Middle housing of a fanless 3 kW servo motor. It holds the stator and sheds its heat. 3,000 a year.

Datum: front face z = 0, on the axis; x right seen from the rear, y up; mm.
- Length 138, inside a 130 square. Clear 18 mm screw seats at (±51.3, ±51.3).
- Front flange: spigot 112 x 6; M6 at (-34.5, 56.5) and every 90°; 3 mm dowel (-34.5, -56.5).
- Brake housing: spigot 114 x 4; M6 at (34.5, 56.5) and every 90°; dowel (-38.2, -50.8). Its pockets span x -35 to 24.5, up to y 58.5, every 90°. Watertight, metal to metal.
- Stator: 114.1 x 80 from z 26; 28.7 N m, above 100 °C; clocking notch 5.2 wide at x -14.75, z 88.
- Terminal box on y 63: M4 at x ±26.5, z 60.5 and 131.5; earth M4 at x 22.5, z 88. Plugs pass at x -16.5 to 14.5, z 123 to 129.2.

The section is constant and must conduct heat, so I extrude it in 6063-T6 and machine the rest.

A cross, 126 mm over 82 mm wings, leaves the screw seats free. Its recesses lie 61.7 mm from the axis, with 4.7 mm of wall outside the stator, and their sides clear the seats by 1.3 mm. The wings hold the M6 threads, which are 17 mm deep.

The 114 mm bore grips the stator by 0.1 mm and ends in a shoulder at z 26. Aluminium outgrows steel, and the grip is gone near 100 °C. Three grooves, 8 mm wide and 0.2 mm deep, therefore hold epoxy, which sees only 0.06 MPa at 28.7 N m. An M5 set screw enters the notch.

At the rear face an O-ring groove, 2 mm wide and 1.15 mm deep, runs round bore and pockets. It leaves only about 1 mm of land at the recesses, so this edge needs care in handling. A 12 x 36 mm slot passes both plugs.

The part in CadQuery (millimetres):

```python
"""Frame."""

import math
import cadquery as cq

LEAD_IN = 0.5
PITCH = {3: 0.5, 4: 0.7, 5: 0.8, 6: 1}
DOWEL_D = 3
DOWEL_DEPTH = 4.5
FLANGE_T = 12
FRONT_SPIGOT_D = 112
TIE_X, TIE_Y, TIE_DEPTH = 34.5, 56.5, 17  # an M6 screw in one wing of each side
BODY_W, WING_W, NOTCH_R, WING_R = 126, 82, 9, 3
SEAM_AT = 150
FRAME_L = SEAM_AT - FLANGE_T
SEAM_GROOVE_W = 2
SEAM_GROOVE_DEPTH = 1.15
SEAM_RING_R, SEAM_RING_TOP, SEAM_RING_FROM, SEAM_RING_TO, SEAM_RING_BEND = 59.7, 60.8, -38, 27.5, 4  # round the bore and the brake housing's pockets
LEAD_SLOT_AT, LEAD_SLOT_W, LEAD_SLOT_L, LEAD_SLOT_R = 137, 12, 36, 3  # under the terminal box
RELIEF_D, RELIEF_W = 114.6, 1.5  # at the stator's shoulder
BOND_D, BOND_W, BOND_PITCH = 114.4, 8, 30  # three grooves for the resin that holds the stator when heat has eased its fit
EARTH_AT, EARTH_X = 100, 22.5  # the frame is left bare of paint under the box
FRONT_DOWEL = (-TIE_X, -TIE_Y)
SEAM_DOWEL = (-38.2, -50.8)
SHEET_T = 0.5
SHEETS = 160
STACK_AT, STACK_L = 38, SHEETS * SHEET_T
STATOR_D = 114
LOCK_AT = 100
LOCK_X = -14.75
LOCK_SCREW = 5
LOCK_SCREW_L = 12
BOX_AT = 108
BOX_SCREW_X = 35.5
BOX_SCREW_Y = 26.5
BOX_SCREW_DEPTH = 7.5


def pinwheel(x, y):
    return [(x, y), (-y, x), (-x, -y), (y, -x)]


def corners(x, y):
    return [(x, y), (-x, y), (-x, -y), (x, -y)]


def lean(height, angle):
    return height * math.tan(math.radians(angle))


def turned(points):
    """A profile of points (r, z), revolved about z."""
    return cq.Workplane("XZ").polyline(points).close().revolve(360, (0, 0, 0), (0, 1, 0))


def disc(d, start, length):
    return cq.Workplane("XY", origin=(0, 0, start)).circle(d / 2).extrude(length)


def bore(d, start, end):
    """A hole with a lead-in at its start."""
    way = math.copysign(1, end - start)
    return turned([(0, start), (d / 2 + LEAD_IN, start), (d / 2, start + way * LEAD_IN), (d / 2, end), (0, end)])


def drill_depth(size, depth):
    return depth + 2 * PITCH[size]


def tapped(size, depth):
    """A blind tapped hole from z = 0 down, with the tap drill's end."""
    core, end = (size - PITCH[size]) / 2, drill_depth(size, depth)
    return turned([(0, 0), (size / 2, 0), (size / 2, -depth), (core, -depth), (core, -end), (0, -end - lean(core, 20))])


def dowel_hole():
    """A reamed hole from z = 0 down."""
    r, core, end = DOWEL_D / 2, DOWEL_D / 2 - 0.1, DOWEL_DEPTH + 0.6
    return turned([(0, 0), (r, 0), (r, -DOWEL_DEPTH), (core, -DOWEL_DEPTH), (core, -end), (0, -end - lean(core, 20))])


def on_rear(z, spots):
    return [cq.Location(cq.Vector(x, y, z)) for x, y in spots]


def on_front(z, spots):
    return [cq.Location(cq.Vector(x, y, z), cq.Vector(1, 0, 0), 180) for x, y in spots]


def on_top(height, spots):
    """Places (x, z) on a face that looks up."""
    return [cq.Location(cq.Vector(x, height, z), cq.Vector(1, 0, 0), -90) for x, z in spots]


def cut_at(body, tool, places):
    for place in places:
        body = body.cut(cq.Workplane(obj=tool.val().moved(place)))
    return body


FRONT_TIES, REAR_TIES = pinwheel(-TIE_X, TIE_Y), pinwheel(TIE_X, TIE_Y)
BOX_SCREWS = corners(BOX_SCREW_X, BOX_SCREW_Y)

FRAME_SHOULDER = STACK_AT - FLANGE_T
FRAME_TOP_HOLES = [*[(y, BOX_AT + x - FLANGE_T) for x, y in BOX_SCREWS], (EARTH_X, EARTH_AT - FLANGE_T)]
BOND_GROOVES = [FRAME_SHOULDER + (STACK_L - BOND_W) / 2 + k * BOND_PITCH for k in (-1, 0, 1)]


def seam_plug(grown=0.0):
    """What the seam's O-ring encloses, as deep as its groove."""
    base = cq.Workplane("XY", origin=(0, 0, FRAME_L - SEAM_GROOVE_DEPTH))
    plug = base.circle(SEAM_RING_R + grown).extrude(SEAM_GROOVE_DEPTH)
    pocket = (
        cq.Workplane("XY", origin=(0, 0, FRAME_L - SEAM_GROOVE_DEPTH))
        .moveTo((SEAM_RING_FROM + SEAM_RING_TO) / 2, SEAM_RING_TOP / 2)
        .rect(SEAM_RING_TO - SEAM_RING_FROM + 2 * grown, SEAM_RING_TOP + 2 * grown)
        .extrude(SEAM_GROOVE_DEPTH)
    )
    for k in range(4):
        plug = plug.union(pocket.rotate((0, 0, 0), (0, 0, 1), 90 * k))

    def is_outer(edge):
        return math.hypot(edge.Center().x, edge.Center().y) > SEAM_RING_TOP + grown

    plug = plug.edges("|Z").filter(is_outer).fillet(SEAM_RING_BEND + grown)
    return plug.edges("|Z").filter(lambda e: not is_outer(e)).fillet(SEAM_RING_BEND - grown)


# The cross-shaped section of frame and brake housing
notch = WING_W / 2 + 1
frame = (
    cq.Workplane("XY")
    .rect(BODY_W, WING_W)
    .extrude(FRAME_L)
    .union(cq.Workplane("XY").rect(WING_W, BODY_W).extrude(FRAME_L))
    .edges("|Z")
    .edges(">X or <X or >Y or <Y")
    .fillet(WING_R)
    .edges("|Z")
    .edges(cq.selectors.BoxSelector((-notch, -notch, 0), (notch, notch, FRAME_L)))
    .fillet(NOTCH_R)
)

frame = frame.cut(seam_plug(SEAM_GROOVE_W / 2).cut(seam_plug(-SEAM_GROOVE_W / 2)))
frame = frame.cut(bore(FRONT_SPIGOT_D, 0, FRAME_L))
frame = frame.cut(bore(STATOR_D, FRAME_L, FRAME_SHOULDER))
frame = frame.cut(disc(RELIEF_D, FRAME_SHOULDER, RELIEF_W))
for start in BOND_GROOVES:
    frame = frame.cut(disc(BOND_D, start, BOND_W))

frame = cut_at(frame, tapped(6, TIE_DEPTH), on_front(0, FRONT_TIES) + on_rear(FRAME_L, REAR_TIES))
frame = cut_at(frame, dowel_hole(), on_front(0, [FRONT_DOWEL]) + on_rear(FRAME_L, [SEAM_DOWEL]))
frame = cut_at(frame, tapped(4, BOX_SCREW_DEPTH), on_top(BODY_W / 2, FRAME_TOP_HOLES))

lock_hole = (
    cq.Workplane("XZ", origin=(LOCK_X, BODY_W / 2, LOCK_AT - FLANGE_T))
    .circle(LOCK_SCREW / 2)
    .extrude(LOCK_SCREW_L)
)
lead_slot = (
    cq.Workplane("XZ", origin=(0, BODY_W / 2, LEAD_SLOT_AT - FLANGE_T))
    .rect(LEAD_SLOT_L, LEAD_SLOT_W)
    .extrude(LEAD_SLOT_W)
    .edges("|Y")
    .fillet(LEAD_SLOT_R)
)
frame = frame.cut(lock_hole).cut(lead_slot)

result = frame
```
